- Lower cover of a drone's nose, round the electronics that hang under the frame's plate.
- Datum: the plate's underside, at the middle of four M3 threads at x = ±151, y = ±25; y runs to the tail.
- Inside: a board carrier, 265 x 75 mm, and under it three sealed, finned modules from 23 to 40 mm below the plate. The modules give off 22 W.
- Outside: the heads of the lamp screws begin 52 mm ahead of the middle, at x = ±98, and those of the frame screws 64 mm behind it. Nearer still, two M4 studs at x = ±84 stand 2 mm out of the plate and begin 53 mm behind the middle.
- Air must pass the fins. Water that gets in must run out, both standing, with the tail 6 degrees low, and flying nose-down.
- Sun, pesticide, stones from the track.
- 30,000 a year.

Cooling and drainage shape this cover more than strength does. It is a drafted tub in ASA, which keeps its toughness in sunlight, with a 2.5 mm wall. At 290 x 102 mm it holds the carrier and passes the lamp screws by 1 mm and the studs by 2 mm. It is 62 mm deep, which leaves about 20 mm for air under the modules.

To carry off 22 W with a 10 degree rise takes about 1.8 litres of air a second. Thirteen slots in the front wall and thirteen in the rear, each 36 mm high and 7 mm wide at the floor, tapering to 5.7 mm, give about 3,000 mm² a side, so a draught of 0.6 m/s is enough. They begin 26 mm below the plate, beside the modules.

The slots run on round the lower edge into the floor. The mould can then form them along its pull, without slides, and they drain the edges too. Four 4 mm holes just outside the outermost slots drain what lies beyond them. Four lugs, 3 mm thick, take the screws.

The part in CadQuery (millimetres):

```python
"""Nose tray. The lower nose cover, under the board carrier. Origin on the plate's underside, z down."""

import math
import cadquery as cq

MOULD_DRAFT = 1
SHELL_WALL = 2.5
TRAY = (290, 102, 62)
TRAY_LUGS = [(x, y) for x in (-151, 151) for y in (-25, 25)]
TRAY_VENTS, TRAY_VENT_PITCH, TRAY_VENT_W, TRAY_VENT_H, TRAY_VENT_Y = 13, 15, 7, 36, 40  # slots in the front and rear walls lead air over the modules' fins
DRAIN_D, DRAIN_X, TRAY_DRAIN_Y = 4, 100, 39  # what the vents let in runs out of the tray


def tan(degrees):
    return math.tan(math.radians(degrees))


def tray_body(inset):
    profile = cq.Sketch().rect(TRAY[0] - 2 * inset, TRAY[1] - 2 * inset).vertices().fillet(12 - inset)
    return (
        cq.Workplane("XY")
        .placeSketch(profile)
        .extrude(TRAY[2] - inset, taper=3)
        .faces(">Z")
        .edges()
        .fillet(7 - inset)
    )


lugs = (
    cq.Workplane("XY")
    .pushPoints([(x - math.copysign(4, x), y) for x, y in TRAY_LUGS])
    .slot2D(20, 12)
    .extrude(3)
)
lug_holes = cq.Workplane("XY").pushPoints(TRAY_LUGS).circle(3.4 / 2).extrude(3)

top = cq.Plane(origin=(0, 0, TRAY[2]))
drains = (
    cq.Workplane(top)
    .rarray(2 * DRAIN_X, 2 * TRAY_DRAIN_Y, 2, 2)
    .circle(DRAIN_D / 2)
    .extrude(-2 * SHELL_WALL)
)

vent_depth = TRAY[1] / 2 - TRAY_VENT_Y
narrowing = 2 * TRAY_VENT_H * tan(MOULD_DRAFT)
vent = (
    cq.Workplane("XY")
    .rect(TRAY_VENT_W, vent_depth)
    .workplane(offset=-TRAY_VENT_H)
    .rect(TRAY_VENT_W - narrowing, vent_depth - narrowing)
    .loft(ruled=True)
    .val()
)
vents = (
    cq.Workplane(top)
    .rarray(TRAY_VENT_PITCH, TRAY_VENT_Y + TRAY[1] / 2, TRAY_VENTS, 2)
    .eachpoint(lambda loc: vent.moved(loc))
)

result = (
    tray_body(0)
    .union(lugs)
    .cut(lug_holes)
    .cut(tray_body(SHELL_WALL))
    .cut(drains)
    .cut(vents)
)
```
